The plastic head of a driverless floor scrubber has a wing on each side, and under each wing an opening gives access to the plugs of the driver's controls; this part closes it against splash and comes off for service. From a point 7 mm ahead of the wing's front outer corner, on a flat underside with a 5 mm wall, whose edges are rounded to 9 mm but measured here as if sharp, the opening is 160 x 100 mm with 20 mm corners, centred 105 mm back and 90 mm inward. Measured from the same point, the underside's front edge slants from that corner to a point 87 mm forward and 225 mm inward, its rear edge lies 241 mm back near the tip and 228 mm back at 170 mm inward, and the column starts 182 mm inward; the other wing is its mirror image, and 800 covers are needed a year.

Nothing loads this cover, so it only has to lie flat and survive being taken off. Laser-cut steel sheet, 2 mm thick and powder-coated, does that without a tool.

I let it lap the opening by about 30 mm or more all round. That keeps splash out without a gasket, and leaves firm plastic for threaded inserts away from the opening's edge. The outline runs parallel to the wing's slanted front edge, so that the margin there looks even. That margin is 7.5 mm, which just keeps the plate on the flat: with 1 mm at the outer end and 6 mm at the inner, it would overhang the rounded edge by 6 mm and 2 mm. It still leaves 3 mm of steel beside the nearest hole. The plate ends 12 mm before the column.

Five M5 screws hold it: two along the outer edge, two along the inner, and one halfway down the slanted front.

The two wings are mirror images, but a flat plate with plain holes can be turned over. One part therefore serves both.

CAD program (CadQuery, mm):

```python
"""Wing cover."""

import cadquery as cq

CLEAR = {3: 3.4, 4: 4.5, 5: 5.5, 6: 6.6, 8: 9, 10: 11, 12: 13.5}
THIN = 2

WING_COVER_HOLES = [(205, -19), (14, -19), (-12, -80), (-40, -158), (205, -158)]
outline = [(11, -10), (226, -10), (222, -170), (-56, -170)]  # its slanted front stays just behind the wing's rounded edge

result = (
    cq.Workplane("XY")
    .polyline(outline)
    .close()
    .extrude(THIN)
    .edges("|Z")
    .fillet(6)
    .faces(">Z")
    .workplane(origin=(0, 0, 0))
    .pushPoints(WING_COVER_HOLES)
    .hole(CLEAR[5])
)
```
